- Drives and carries a small robot on smooth indoor floors.
- Datum: the wheel's axis and mid-plane.
- Rolling diameter: 65 mm, which sets the chassis height.
- Rim: seat 48.6 mm across; end flanges 52 mm across and 1.5 mm thick, 26 mm over both. Ribs 50.6 mm across stand 8.0 to 9.2 mm from the mid-plane, leaving a groove beside each flange.
- Load: up to 6 N; it may sink no more than 0.6 mm, or nearby castors lift it.
- Push: 2.4 N at the tread, both ways.
- A pupil fits it by hand, without glue.
- Yearly number: 40,000.

Stretching over a 52 mm flange by hand and gripping smooth floors both point to soft natural rubber. It is moulded hollow and stripped off its core.

Two beads, 2.2 mm wide, drop into the rim's grooves. Their free diameter is 47.4 mm, so on the 48.6 mm seat they stay stretched by 2.5 % and drive by friction.

The crown is 2 mm thick under a tread 0.9 mm deep, and the side walls are 3 mm. A hollow ring alone would leave the middle of the crown unsupported, so a rib 2.4 mm wide stands on the seat under it. I estimate 15 N/mm with the rib. 6 N then sinks the tyre 0.4 mm, inside the 0.6 mm allowed; this is to be tested.

The tread repeats 22 times round the tyre: a chevron of two blocks between two shoulder blocks.

CAD program (CadQuery, mm):

```python
"""Tyre."""

import cadquery as cq

TYRE_D, TYRE_W = 65, 26
TREAD_DEPTH, TREAD_DROP, TREAD_SHOULDER = 0.9, 0.7, 2
TREAD_COUNT, BLOCK_L, BLOCK_SLANT = 22, 5.4, 3.2
CHEVRON_FROM, CHEVRON_TO, SHOULDER_FROM = 0.3, 5.9, 6.8
TYRE_WALL, TYRE_SIDE_WALL, BEAD_W, BEAD_D = 2, 3, 2.2, 47.4  # the beads snap over the flanges and grip the seat, stretched 2.5 %
TYRE_RIB_W = 2.4  # stands on the rim under the crown and stiffens the tyre to about 15 N/mm
RIM_D = 52
SEAT_D = 48.6
FLANGE_T = 1.5


def tyre_body(inset, side_inset=0):
    """The tyre's ring, solid down to the rim's seat, with the crown so much under the top of the tread."""
    crown, half, bead = TYRE_D / 2 - inset, TYRE_W / 2 - side_inset, BEAD_D / 2
    section = (
        cq.Sketch()
        .arc((crown - TREAD_DROP, -half), (crown, 0), (crown - TREAD_DROP, half))
        .segment((crown - TREAD_DROP, half), (bead, half))
        .segment((bead, half), (bead, -half))
        .segment((bead, -half), (crown - TREAD_DROP, -half))
        .assemble()
        .vertices(">X")
        .fillet(max(TREAD_SHOULDER - side_inset, 0.8))
        .reset()
    )
    return cq.Workplane("XZ").placeSketch(section).revolve(360, (0, 0, 0), (0, 1, 0))


def tyre_hollow():
    """The air room inside the tyre, open to the rim on both sides of the middle rib."""
    between_beads = TYRE_W / 2 - FLANGE_T - BEAD_W
    return (
        tyre_body(TREAD_DEPTH + TYRE_WALL, TYRE_SIDE_WALL)
        .cut(cq.Workplane("XY").cylinder(TYRE_W, RIM_D / 2 + 1.2))
        .union(cq.Workplane("XY").cylinder(2 * between_beads, RIM_D / 2 + 1.5))
        .cut(cq.Workplane("XY").cylinder(TYRE_RIB_W, TYRE_D / 2))
        .union(cq.Workplane("XY").cylinder(TYRE_RIB_W, SEAT_D / 2))
    )


root = TYRE_D / 2 - TREAD_DEPTH - TYRE_WALL + 0.2
# one pitch of the tread: a chevron of two blocks between two shoulder blocks
chevron = [(-BLOCK_SLANT, CHEVRON_TO), (0, CHEVRON_FROM), (BLOCK_L, CHEVRON_FROM), (BLOCK_L - BLOCK_SLANT, CHEVRON_TO)]
row = cq.Workplane("YZ", origin=(root - 0.8, 0, 0))
for way in (-1, 1):
    row = (
        row.polyline([(y, way * z) for y, z in chevron])
        .close()
        .moveTo(BLOCK_L / 2 - BLOCK_SLANT - 1, way * (SHOULDER_FROM + TYRE_W / 2) / 2)
        .rect(BLOCK_L, TYRE_W / 2 - SHOULDER_FROM)
    )
row = row.extrude(4).intersect(tyre_body(0, 0.3))

tread = (
    cq.Workplane("XY")
    .polarArray(0, 0, 360, TREAD_COUNT)
    .eachpoint(lambda loc: row.val().moved(loc))
)
# the rim's flanges lie here
flanges = (
    cq.Workplane("XY")
    .pushPoints([(0, 0, TYRE_W / 2), (0, 0, -TYRE_W / 2)])
    .cylinder(2 * FLANGE_T, RIM_D / 2)
)

result = tyre_body(TREAD_DEPTH).union(tread).cut(tyre_hollow()).cut(flanges)
```
